- Shows the fitter which way a motor must turn: anticlockwise seen from above. It carries an arrow, read from the front, where that is to the right.
- It sits on the motor's sheet-steel fan cowl, whose front is an arc of 145 mm outside radius about a vertical axis.
- Two 2 mm holes in the cowl, level with each other and 58 mm apart along the arc, take grooved pins with 4 mm heads.
- The cowl is straight for 17 mm below the pins and 8 mm above them, then tapers.
- No load but wiping. Splashes and mild cleaners; it must stay legible for the machine's life.
- Needed: 200 a year.

A flat strip would not lie on this cowl. Over 64 mm of length a 145 mm arc falls away by 64² / (8 x 145) = 3.5 mm, leaving a dirt trap at each end. The plate is therefore rolled to the cowl's radius.

It is 0.8 mm stainless 304: thin enough to roll easily, and bare metal, so there is no paint to wear off under wiping. The blank is laser-cut and tumbled to take off the sharp edges.

At 13 mm high it reaches 6.5 mm above the pins and stays on the straight band. The 64 mm length leaves 3 mm from each pin's centre to the end, so the 4 mm heads sit wholly on the plate. Holes of 2.4 mm give the 2 mm pins some play for scatter in the cowl. A plain face would show no direction, so between the holes stands an arrow 25 mm long and 8 mm high, pointing right. The plate also fits upside down, which would turn the arrow the wrong way, so the word MOTOR, 4 mm high, stands to the left of the arrow and shows which way up the plate goes. Word, gap and arrow take 19 + 4 + 25 = 48 mm of the 58 - 4 = 54 mm between the pins' heads, which leaves 3 mm at each end. Both are laser-engraved 0.1 mm deep in the outer face, after tumbling, which would blur them, and before rolling, while the blank is flat.

The model, in CadQuery:

```python
"""Direction plate."""

from math import degrees
import cadquery as cq

COWL_ARC = 145
TAG_L = 64
TAG_H = 13
TAG_T = 0.8
RIVET_D, RIVET_SPAN = 2, 58
MARK_DEEP = 0.1  # laser-engraved after tumbling and before rolling

# Outlines of the marks as read from the front, from their left end and middle height; a second outline is a hole
ARROW = [[(0, -1.5), (17, -1.5), (17, -4), (25, 0), (17, 4), (17, 1.5), (0, 1.5)]]
LETTERS = {
    "M": [[(0, -2), (0.6, -2), (0.6, 0.7), (1.5, -0.9), (2.4, 0.7), (2.4, -2), (3, -2), (3, 2), (2.4, 2), (1.5, 0.4), (0.6, 2), (0, 2)]],
    "O": [[(0, -2), (3, -2), (3, 2), (0, 2)], [(0.6, -1.4), (2.4, -1.4), (2.4, 1.4), (0.6, 1.4)]],
    "T": [[(1.2, -2), (1.8, -2), (1.8, 1.4), (3, 1.4), (3, 2), (0, 2), (0, 1.4), (1.2, 1.4)]],
    "R": [[(0, -2), (0.6, -2), (0.6, -0.4), (1.3, -0.4), (2.3, -2), (3, -2), (2, -0.4), (3, -0.4), (3, 2), (0, 2)],
          [(0.6, 0.2), (2.4, 0.2), (2.4, 1.4), (0.6, 1.4)]],
}
MARKS = [(-24 + 4 * i, LETTERS[letter]) for i, letter in enumerate("MOTOR")] + [(-1, ARROW)]

RIVET_ANGLES = [side * degrees(RIVET_SPAN / 2 / COWL_ARC) for side in (-1, 1)]

half = degrees(TAG_L / 2 / COWL_ARC)
part = (
    cq.Workplane("XZ")
    .center(COWL_ARC + TAG_T / 2, 0)
    .rect(TAG_T, TAG_H)
    .revolve(2 * half, (-COWL_ARC - TAG_T / 2, 0, 0), (-COWL_ARC - TAG_T / 2, 1, 0))
    .rotate((0, 0, 0), (0, 0, 1), -half)
)

rivet_hole = (
    cq.Workplane("YZ")
    .workplane(offset=COWL_ARC - TAG_T)
    .circle(RIVET_D / 2 + 0.2)
    .extrude(3 * TAG_T)
)
for angle in RIVET_ANGLES:
    part = part.cut(rivet_hole.rotate((0, 0, 0), (0, 0, 1), angle))

# The engraving's floor follows the curve
floor = (
    cq.Workplane("XY")
    .workplane(offset=-TAG_H / 2)
    .circle(COWL_ARC + TAG_T - MARK_DEEP)
    .extrude(TAG_H)
    .rotate((0, 0, 0), (0, 0, 1), 180)  # turns the cylinder's seam away from the plate
)
for left, outlines in MARKS:
    mark = cq.Workplane("YZ").center(left, 0)
    for outline in outlines:
        mark = mark.polyline(outline).close()
    part = part.cut(mark.extrude(COWL_ARC + 2 * TAG_T).cut(floor))

result = part
```
